- Running surface of a stunt scooter's wheel, on smooth concrete and wooden ramps.
- Finished wheel: 110 mm across and 24 mm wide.
- Sizes of the metal core, from the wheel's centre and middle plane: lips of 44 mm radius from 9 to 12 mm out; grooves of 42 mm radius from 2.5 to 9 mm out; a central rib 5 mm wide and of 48 mm radius. Seven 2.5 mm holes run through the rib at 45.5 mm radius.
- Fork legs 27.2 mm apart, with an arch 59.5 mm above the axle.
- A plastic brake shoe rubs on the crown.
- 1,000 N standing, more on landings, and leaning turns.
- Must roll fast, grip, and never creep on the core.
- 20,000 a year.

A soft tyre would roll slowly and squash on landing, so this one is a hard polyurethane rubber, about 88 Shore A. It is cured in a mould round the primed core, which bonds it without a separate fitting step.

The rubber fills both grooves, which hold it sideways. It also runs through the seven holes as 2.5 mm pegs, which stop it creeping round if the bond lets go.

Outside, one arc of about 12 mm radius runs from lip to lip over the 55 mm crown. The wheel therefore leans smoothly into a turn, with no edge to trip on. Over the central rib 7 mm of rubber remains for wear and cushioning, and 12.7 mm over the grooves' floor at its deepest. The crown stays 4.5 mm below the fork's arch, and each flank 1.6 mm from its leg.

The part in FreeCAD (millimetres):

```python
"""Tyre."""

import math

import FreeCAD as App
import Part
from FreeCAD import Vector

wheel_r, wheel_w = 55, 24
rim_r = 44
bed_r, lip_w, key_r, key_w, peg_d, peg_r = 42, 3, 48, 5, 2.5, 45.5  # two grooves and a cross-drilled rib lock the tyre
spokes = 7

half = wheel_w / 2
bed = half - lip_w

tread = Part.Arc(
    Vector(rim_r, 0, half), Vector(wheel_r, 0, 0), Vector(rim_r, 0, -half)
).toShape()
bore = Part.makePolygon([
    Vector(rim_r, 0, -half),
    Vector(rim_r, 0, -bed),
    Vector(bed_r, 0, -bed),
    Vector(bed_r, 0, -key_w / 2),
    Vector(key_r, 0, -key_w / 2),
    Vector(key_r, 0, key_w / 2),
    Vector(bed_r, 0, key_w / 2),
    Vector(bed_r, 0, bed),
    Vector(rim_r, 0, bed),
    Vector(rim_r, 0, half),
])
profile = Part.Face(Part.Wire([tread] + bore.Edges))
tyre = profile.revolve(Vector(0, 0, 0), Vector(0, 0, 1), 360)

pegs = []
for i in range(spokes):
    angle = 2 * math.pi * i / spokes
    centre = Vector(peg_r * math.cos(angle), peg_r * math.sin(angle), 0)
    for side in (1, -1):
        pegs.append(Part.makeCylinder(peg_d / 2, key_w / 2, centre, Vector(0, 0, side)))

result = tyre.multiFuse(pegs)
Part.show(result)
```
